Behind this wall are the main motor, the pumps and the diesel engine of a drilling rig. It closes the right side of the hood, and fitters work through it.

Take its front bottom corner as datum. The hood's front and rear walls are 2,060 mm apart, and the roof's underside is 1,001 mm up. From 1,760 mm back, the roof falls at 12° toward the rear.

Two removable covers, each 920 mm long and 800 mm high, lie on the outside. Their centres are 520 and 1,510 mm back and 470 mm up. Each has four M6 screws at the corners of a rectangle 884 × 764 mm, and they must go in from outside without a loose nut.

The wall helps to carry the roof. It gets spray, heat and knocks. One per machine, 60 a year.

Access wants large openings; the roof wants a frame round them. A flat sheet of 3 mm S235 gives both. It is laser-cut, its screw holes are drilled in a jig, and it is welded to the other walls and the roof, then painted.

Each opening is 850 × 730 mm, so its cover overlaps by 35 mm all round. What remains works as a frame: 105 mm below, about 166 mm above (129 mm at the rear, where the roof falls), and a 140 mm post between the openings. The openings have 30 mm corner radii, so that cracks do not start there.

The eight screw holes are 8.7 mm, for self-clinching M6 nuts pressed in from the inside. They lie in the overlap, with about 32 mm of metal between each hole and the opening's rounded corner.

The top edge follows the roof. It is level for most of its length and then falls at 12°, which makes the rear end about 64 mm lower.

CAD program (CadQuery, mm):

```python
"""Hood right wall. x runs to the rear, y outward and z up. The front bottom corner is at x = 640, z = 680, and y = 0 is the middle of the sheet."""

import math
import cadquery as cq

T3 = 3.04
CLINCH = 8.7
DECK_Z = 680
HOOD_XS = (640, 2700)
HOOD_Z = 1684
HOOD_UNDER = HOOD_Z - T3
HOOD_ROOF_XS = (177, 1400, 2400, 2810)
TAIL_SLOPE = 12
SIDE_DOOR, SIDE_DOOR_XS, SIDE_DOOR_Z = (920, 800), (1160, 2150), 1150


def four(dx, dy, x=0, y=0):
    return [(x + i * dx, y + j * dy) for i in (-1, 1) for j in (-1, 1)]


def side_door_screws():
    return [p for x in SIDE_DOOR_XS for p in four(SIDE_DOOR[0] / 2 - 18, SIDE_DOOR[1] / 2 - 18, x, SIDE_DOOR_Z)]


# The wall's top follows the slope of the roof's tail.
tail_x = HOOD_ROOF_XS[2] - 0.8
tail_drop = (HOOD_XS[1] - tail_x) * math.tan(math.radians(TAIL_SLOPE))

wall = (
    cq.Workplane("XZ")
    .polyline([
        (HOOD_XS[0], DECK_Z),
        (HOOD_XS[1], DECK_Z),
        (HOOD_XS[1], HOOD_UNDER - tail_drop),
        (tail_x, HOOD_UNDER),
        (HOOD_XS[0], HOOD_UNDER),
    ])
    .close()
    .extrude(T3 / 2, both=True)
)

doorways = (
    cq.Workplane("XZ")
    .pushPoints([(x, SIDE_DOOR_Z) for x in SIDE_DOOR_XS])
    .rect(SIDE_DOOR[0] - 70, SIDE_DOOR[1] - 70)
    .extrude(T3, both=True)
    .edges("|Y")
    .fillet(30)
)

screws = (
    cq.Workplane("XZ")
    .pushPoints(side_door_screws())
    .circle(CLINCH / 2)
    .extrude(T3, both=True)
)

result = wall.cut(doorways).cut(screws)
```
